An air gripper's housing. Datum: middle of the rear face, Z forward, X wide, Y thick. A 20 mm piston seal travels between Z 19.7 and 32.7 at 0.7 MPa; the piston stops against a wall at Z 39.5, and its 7.95 mm rod, with an 8 × 11 lip seal, runs on. A 20.92 mm cap with an O-ring sits from Z 4, behind it a 21 × 1 circlip. Two 5 mm thick levers swing on 4 mm shafts at X ±14, Z 57, each 19 mm long and shut in by an M5 × 5 set screw. At Z 64 a rail takes M2.5 bolts at X ±18.5, Y ±10.4 and 3 mm dowels at Y ±10. Brackets: M5 at X ±15, Z 42.3 on both broad faces; M5 at Y ±9.3, Z 36 on −X; at the rear a 21 mm spigot, two M5 on a 32 mm circle at 30°, a 4 mm pin at −16.5, 10. M5 air ports on +X: the front one takes the air, the rear one vents the side where the return spring sits. Round 4 mm switches lie along the broad faces, flat 4 mm ones along the narrow sides. 3,000 yearly.

The switches need undercut grooves along the whole length, so I start from an extruded 6063 profile, 42 × 27.5 mm, and machine it after sawing. Hard anodising, then polishing, makes the bore a seal surface and lets the rod run in the aluminium without a bush.

The 20 mm bore ends at Z 39.5. From there an 8.04 mm guide runs to the front, crossed by a 5.2 mm slot, 16 mm deep, for the levers. At the rear one 21.04 mm diameter serves spigot and cap; the coat closes it to size. Two 20 degree lead-ins, at the face and past the circlip's groove, keep the O-ring from being shaved. The rear port opens in a relief groove, clear of the piston seal on its way in.

Between bore and switch groove 1.6 mm remains, which sees 0.7 × 10 / 1.6 = 4.4 MPa. Each shaft hole runs on at 2 mm, so the shaft can be knocked out.

The coat takes 0.04 mm off every hole it reaches. An 8 mm guide would close to 7.96 mm and leave the rod 0.01 mm of play; at 8.04 mm it closes to 8 mm and leaves 0.05 mm. The bore closes to 19.96 mm, which the piston seal's lips take up. The shaft holes would close to 3.96 mm, too tight for the shafts, so the shaft, dowel and pin holes and the threads are plugged while the body is anodised, with 19 plugs, and stay bare. The plug of a shaft hole reaches from the set screw's thread across the slot to the hole's far end, as the slot would let the acid in behind a short one.

The model, in CadQuery:

```python
"""Body."""

from math import cos, hypot, radians, sin, tan
import cadquery as cq

PITCH = {2: 0.4, 2.5: 0.45, 4: 0.7, 5: 0.8}
TAP_LEAD = 4  # pitches that the tap goes past a screw's tip: its own lead, and the screw's length tolerance
EDGE = 0.3  # broken edges and lead-ins
MOUTH = 0.15  # chamfer at the mouth of a thread
POINT = 1 / tan(radians(59))  # height of a drill's point over its radius
REAM_STOCK, REAM_ROOM = 0.2, 0.6  # a reamed hole is drilled this much smaller, and this much deeper
SEAL_LEAD = 30  # angle of the lead-in that the piston seal passes into the bore
BODY_W, BODY_L, BODY_R = 42, 64, 0.6
BODY_T = 27.5
GROOVE_X, GROOVE_MOUTH, GROOVE_LIP = 7.1, 3, 0.3
GROOVE_D, GROOVE_SINK = 4.1, 2.1  # for 4 mm round magnetic switches
SIDE_GROOVE_DEPTH, SIDE_GROOVE_H, SIDE_GROOVE_R = 3, 2.2, 0.9  # for flat 4 mm switches
FACE_HOLE_X, FACE_HOLE_Z, FACE_THREAD = 15, 42.3, 10  # M5 from both faces, the core passes M4
SIDE_HOLE_Y, SIDE_HOLE_Z, SIDE_THREAD = 9.3, 36, 8  # M5 in the side without ports
REAR_PCD, REAR_ANGLE, REAR_THREAD = 32, 30, 10  # M5
REAR_PIN_AT, REAR_PIN_D, REAR_PIN_DEPTH = (-16.5, 10), 4, 4  # for an ISO 2338 pin of the machine
PORT_Y, VENT_Z = 8, 8.5  # M5 x 0.8 air ports
SUPPLY_Z, PORT_THREAD, AIRWAY_D, AIRWAY_END = 36, 8.3, 1.5, 4.5
SLOT_W, SLOT_DEPTH = 5.2, 16  # the levers' slot
BORE_D, BORE_END, GUIDE_D = 20, 39.5, 8.04  # the guide is 8 once hard anodised
RECESS_D, RECESS_DEPTH, SEAT_Z = 21.04, 3, 10.5  # centring recess, 21 H9 once hard anodised, which runs on as the cap's seat and past the vent
VENT_RELIEF_D, VENT_RELIEF_W = 21.6, 2.2  # the vent opens in this groove, clear of the piston seal on its way in
RING_GROOVE_D = 22
RING_GROOVE_W = 1.1
SEAT_LEAD, SEAT_LEAD_D, SEAT_LEAD_R = 20, 21.8, 1  # ISO 3601-2 lead-in, wider than the cap's O-ring and rounded into the seat
SEAT_LEAD_L = (SEAT_LEAD_D - RECESS_D) / 2 / tan(radians(SEAT_LEAD))
SEAT_MOUTHS = (0, RECESS_DEPTH + RING_GROOVE_W)  # the O-ring is squeezed at the rear face, and again past the retaining ring's groove
ROD_GROOVE_D, ROD_GROOVE_Z, ROD_GROOVE_W = 11, 41.5, 2.5
PIVOT_X, PIVOT_Z = 14, BODY_L - 7
PIVOT_D = 4  # plugged while the body is anodised, as are the dowel and pin holes and all threads
SHAFT_L = 19
KNOCK_OUT_D = 2
SET_SCREW_L, SET_SCREW_SINK, PIVOT_THREAD = 5, 0.3, 7.6  # M5, lengths
SHAFT_DEPTH = SET_SCREW_SINK + SET_SCREW_L + SHAFT_L
RAIL_H = 9.5
BOLT_X, BOLT_Y, BOLT_L = 18.5, 10.4, 12  # M2.5
COUNTERBORE_DEPTH = 2
BOLT_THREAD = BOLT_L - RAIL_H + COUNTERBORE_DEPTH + TAP_LEAD * PITCH[2.5]
DOWEL_D = 3
DOWEL_Y = 10
DOWEL_DEPTH = 4.5
DOWEL_FIT = 0.03


def core_d(size):
    """The tap drill of a metric thread."""
    return round(size - PITCH[size], 2)


def core_depth(size, thread):
    """How deep the tap drill goes for a blind thread."""
    return thread + 1.5 * PITCH[size] + 0.1


def turned(*outline):
    """A half section (radius, z), revolved about Z."""
    return cq.Workplane("XZ").polyline(outline).close().revolve(360, (0, 0, 0), (0, 1, 0)).val()


def seat_lead_in(z):
    """A lead-in that begins at z and is rounded into the cap's seat."""
    corner = z + SEAT_LEAD_L
    tangent = SEAT_LEAD_R * tan(radians(SEAT_LEAD / 2))
    return (
        cq.Workplane("XZ")
        .moveTo(0, z)
        .lineTo(SEAT_LEAD_D / 2, z)
        .lineTo(RECESS_D / 2 + tangent * sin(radians(SEAT_LEAD)), corner - tangent * cos(radians(SEAT_LEAD)))
        .tangentArcPoint((RECESS_D / 2, corner + tangent), relative=False)
        .lineTo(RECESS_D / 2, corner + SEAT_LEAD_R)
        .lineTo(0, corner + SEAT_LEAD_R)
        .close()
        .revolve(360, (0, 0, 0), (0, 1, 0))
    )


def slot(width, top, depth):
    """A slot along X, with a lead-in on each flank."""
    flank = [(width / 2 + EDGE, top), (width / 2, top - EDGE), (width / 2, top - depth)]
    outline = flank + [(-y, z) for y, z in reversed(flank)]
    return cq.Workplane("YZ").polyline(outline).close().extrude(BODY_W, both=True)


def blind_hole(d, depth):
    """A drilled hole that ends in the drill's point."""
    return turned((0, 0), (d / 2, 0), (d / 2, -depth), (0, -depth - POINT * d / 2))


def tapped_hole(size, thread, mouth=MOUTH):
    """A blind thread with its core hole."""
    core, depth = core_d(size), core_depth(size, thread)
    rim = [(size / 2 + mouth, 0), (size / 2, -mouth)] if mouth else [(size / 2, 0)]
    return turned((0, 0), *rim, (size / 2, -thread), (core / 2, -thread),
                  (core / 2, -depth), (0, -depth - POINT * core / 2))


def dowel_hole(d, depth):
    """A blind reamed hole with its pilot."""
    pilot, end = round(d - REAM_STOCK, 1), depth + REAM_ROOM
    return turned((0, 0), (d / 2 + EDGE, 0), (d / 2, -EDGE), (d / 2, -depth), (pilot / 2, -depth),
                  (pilot / 2, -end), (0, -end - POINT * pilot / 2))


def mouths(normal, *points):
    """Places for holes on a face with this outward normal."""
    return [cq.Location(cq.Plane(origin=point, normal=normal)) for point in points]


def cut_each(part, places, tool):
    """Cuts the tool from the part at each place."""
    return part.pushPoints(places).cutEach(lambda loc: tool.moved(loc))


FACE_HOLES = [(side * FACE_HOLE_X, -BODY_T / 2, FACE_HOLE_Z) for side in (1, -1)]
BACK_HOLES = [(x, -y, z) for x, y, z in FACE_HOLES]
PIVOTS = [(side * PIVOT_X, -BODY_T / 2, PIVOT_Z) for side in (1, -1)]
SIDE_HOLES = [(-BODY_W / 2, side * SIDE_HOLE_Y, SIDE_HOLE_Z) for side in (1, -1)]
REAR_HOLES = [(side * REAR_PCD / 2 * cos(radians(REAR_ANGLE)), side * REAR_PCD / 2 * sin(radians(REAR_ANGLE)), 0) for side in (1, -1)]
VENT_PORT, SUPPLY_PORT = (BODY_W / 2, -PORT_Y, VENT_Z), (BODY_W / 2, PORT_Y, SUPPLY_Z)
BOLTS = [(BOLT_X, BOLT_Y, BODY_L), (-BOLT_X, BOLT_Y, BODY_L), (-BOLT_X, -BOLT_Y, BODY_L), (BOLT_X, -BOLT_Y, BODY_L)]
DOWELS = [(0, DOWEL_Y, BODY_L), (0, -DOWEL_Y, BODY_L)]


def body_profile():
    """The extruded section: two switch grooves on each broad face, one on each narrow side."""
    broad = [cq.Location((x, side * BODY_T / 2, 0), (0, 0, 1), 90 * side) for x in (GROOVE_X, -GROOVE_X) for side in (1, -1)]
    narrow = [cq.Location((BODY_W / 2, 0, 0), (0, 0, 1), 0), cq.Location((-BODY_W / 2, 0, 0), (0, 0, 1), 180)]
    centres = [place.toTuple()[0] for place in broad + narrow]

    mouth = cq.Workplane("XY").rect(2 * GROOVE_SINK, GROOVE_MOUTH).extrude(BODY_L)
    round_groove = mouth.union(cq.Workplane("XY").center(-GROOVE_SINK, 0).circle(GROOVE_D / 2).extrude(BODY_L))
    flat_groove = mouth.union(
        cq.Workplane("XY")
        .center(SIDE_GROOVE_H / 2 - SIDE_GROOVE_DEPTH, 0)
        .rect(SIDE_GROOVE_H, GROOVE_D)
        .extrude(BODY_L)
        .edges("|Z")
        .fillet(SIDE_GROOVE_R)
    )

    profile = cq.Workplane("XY").rect(BODY_W, BODY_T).extrude(BODY_L).edges("|Z").fillet(BODY_R)
    profile = cut_each(profile, broad, round_groove.val())
    profile = cut_each(profile, narrow, flat_groove.val())

    def is_lip(edge):
        at = edge.Center()
        return any(hypot(at.x - x, at.y - y) < GROOVE_MOUTH * 0.6 for x, y, _ in centres)

    return profile.edges("|Z").filter(is_lip).fillet(GROOVE_LIP)


body = (
    cq.Workplane("XY")
    .rect(BODY_W, BODY_T)
    .extrude(BODY_L)
    .edges("|Z")
    .fillet(BODY_R)
    .faces("<Z or >Z")
    .edges()
    .chamfer(EDGE)
    .intersect(body_profile())
)

# Recess, cap seat, cylinder and rod guide, with the grooves for retaining ring, vent and rod seal
lead = (RECESS_D - BORE_D) / 2 / tan(radians(SEAL_LEAD))
body = (
    body.cut(turned((0, 0), (RECESS_D / 2, 0), (RECESS_D / 2, SEAT_Z), (BORE_D / 2, SEAT_Z + lead),
                    (BORE_D / 2, BORE_END), (GUIDE_D / 2 + EDGE, BORE_END), (GUIDE_D / 2, BORE_END + EDGE),
                    (GUIDE_D / 2, BODY_L), (0, BODY_L)))
    .cut(cq.Workplane("XY", origin=(0, 0, RECESS_DEPTH)).circle(RING_GROOVE_D / 2).extrude(RING_GROOVE_W))
    .cut(cq.Workplane("XY", origin=(0, 0, VENT_Z - VENT_RELIEF_W / 2)).circle(VENT_RELIEF_D / 2).extrude(VENT_RELIEF_W))
    .cut(cq.Workplane("XY", origin=(0, 0, ROD_GROOVE_Z)).circle(ROD_GROOVE_D / 2).extrude(ROD_GROOVE_W))
)

# Lead-ins for the cap's O-ring
for z in SEAT_MOUTHS:
    body = body.cut(seat_lead_in(z))

# Front: the levers' slot, the rod's lead-in, and threads and dowel holes for the rail
body = body.cut(slot(SLOT_W, BODY_L, SLOT_DEPTH))
body = body.cut(turned((0, BODY_L), (GUIDE_D / 2 + EDGE, BODY_L), (GUIDE_D / 2, BODY_L - EDGE), (0, BODY_L - EDGE)))
body = cut_each(body, mouths((0, 0, 1), *BOLTS), tapped_hole(2.5, BOLT_THREAD))
body = cut_each(body, mouths((0, 0, 1), *DOWELS), dowel_hole(DOWEL_D - DOWEL_FIT, DOWEL_DEPTH))

# Pivots: thread for the set screw, seat for the shaft, and a hole to knock it out
pivots = mouths((0, -1, 0), *PIVOTS)
body = cut_each(body, pivots, tapped_hole(5, PIVOT_THREAD, mouth=0))
body = body.pushPoints(pivots).hole(PIVOT_D, SHAFT_DEPTH)
body = body.pushPoints(pivots).hole(KNOCK_OUT_D)

# Three ways of mounting: by a broad face, a narrow side or the rear
body = body.pushPoints(mouths((0, -1, 0), *FACE_HOLES)).hole(core_d(5))
body = cut_each(body, mouths((0, -1, 0), *FACE_HOLES) + mouths((0, 1, 0), *BACK_HOLES), tapped_hole(5, FACE_THREAD))
body = cut_each(body, mouths((-1, 0, 0), *SIDE_HOLES), tapped_hole(5, SIDE_THREAD))
body = cut_each(body, mouths((0, 0, -1), *REAR_HOLES), tapped_hole(5, REAR_THREAD))
body = cut_each(body, mouths((0, 0, -1), (*REAR_PIN_AT, 0)), dowel_hole(REAR_PIN_D, REAR_PIN_DEPTH))

# Ports: supply to the rod side, vent to the spring side
ports = mouths((1, 0, 0), SUPPLY_PORT, VENT_PORT)
body = cut_each(body, ports, tapped_hole(5, PORT_THREAD))
body = cut_each(body, ports, blind_hole(AIRWAY_D, BODY_W / 2 - AIRWAY_END))

result = body
```
